A finger presses this key in the side of a pocket computer, and it works a small switch behind the wall. Depths are inward from the wall's outer face, on the key's axis.

- The wall is 1.2 mm thick, with an opening of 5 mm along the case and 6.2 mm across it. The opening is split between two shells, so the key can be laid in before they close.
- Behind the wall, guides leave 6.6 mm along the case. Fixed stops stand at 2.65 mm depth, beyond 2.6 mm either side of the axis.
- The switch's plunger is 2 mm wide along the case and 0.9 mm across it, with its tip at 2.5 mm. It travels 0.2 mm, needs 1.6 N and springs back.
- The key must not fall out or be pushed in and lost, must not hold the switch down at rest, and should be found by touch.
- It should match the polycarbonate case in colour.
- 10,000 a year.

Two things must be true at once: the key moves freely, and it can't escape either way. A flange does both. It is 6.4 mm long in a 5 mm opening, so it overlaps the wall by 0.7 mm at each end. The switch normally ends the travel at 0.3 mm. Should it give way, the flange's back meets the stops at 0.55 mm, with the key still 0.25 mm inside the wall.

I mould it in polycarbonate like the case, so the colours match. The mould parts between flange and key, and the gate is on the flange's edge, where nobody sees it.

The key is 4.6 × 5.8 mm, leaving 0.2 mm all round. Its main face lies 0.4 mm below the wall's surface. A raised bar 2.6 mm wide stands 0.2 mm proud, so a finger finds it easily.

A small blunt cone on the back, 0.3 mm high and 1.8 mm across its flat end, presses the plunger. If the key tilts along the case, the rim of that end bears 0.9 mm off the key's axis; with the flange's 0.1 mm of play to one side, that is the plunger's very edge. If it tilts across the case, the plunger's own edge meets the flat end, 0.45 mm off the plunger's middle. Either way the flat end still lies over the plunger's middle, so it can't slip past. At rest the cone stops 0.1 mm short of the plunger, so moulding errors don't hold the switch down.

CAD program (CadQuery, mm):

```python
"""Side button. z points outward from the flange's back, which rests 2.1 mm below the wall's outer face; x runs along the case.

STICK_W is the case's full width, and BUTTON_BACK_X is measured from the case's middle.
"""

import cadquery as cq

LEAD_IN = 0.3  # chamfer on the two long edges of the flange's back
STICK_W = 24.4
BUTTON_HOLE_W, BUTTON_HOLE_H, BUTTON_PLAY = 5, 6.2, 0.2
BUTTON_FLANGE, BUTTON_PIP = (6.4, 4.8, 0.8), 0.3
BUTTON_BACK_X = 10.1


def plate(width, length, radius, z):
    """A rectangle with round corners at height z."""
    sketch = cq.Sketch().rect(width, length).vertices().fillet(radius)
    return cq.Workplane("XY", origin=(0, 0, z)).placeSketch(sketch)


proud = 0.2
bar = 0.6

width, height = BUTTON_HOLE_W - 2 * BUTTON_PLAY, BUTTON_HOLE_H - 2 * BUTTON_PLAY
face = STICK_W / 2 + proud - BUTTON_BACK_X

flange = (
    cq.Workplane("XY")
    .box(*BUTTON_FLANGE, centered=(True, True, False))
    .faces("<Z")
    .edges("|X")
    .chamfer(LEAD_IN)
)
pip = cq.Solid.makeCone(
    2.4 / 2, 2.4 / 2 - BUTTON_PIP, BUTTON_PIP, cq.Vector(0, 0, 0), cq.Vector(0, 0, -1)
)

result = (
    flange.union(cq.Workplane(obj=pip))
    .union(plate(width, height, 0.4, BUTTON_FLANGE[2]).extrude(face - bar - BUTTON_FLANGE[2]))
    .union(plate(width - 0.5, 2.6, 0.4, face - bar).extrude(bar, taper=15))
    .faces(">Z")
    .edges()
    .fillet(0.2)
)
```
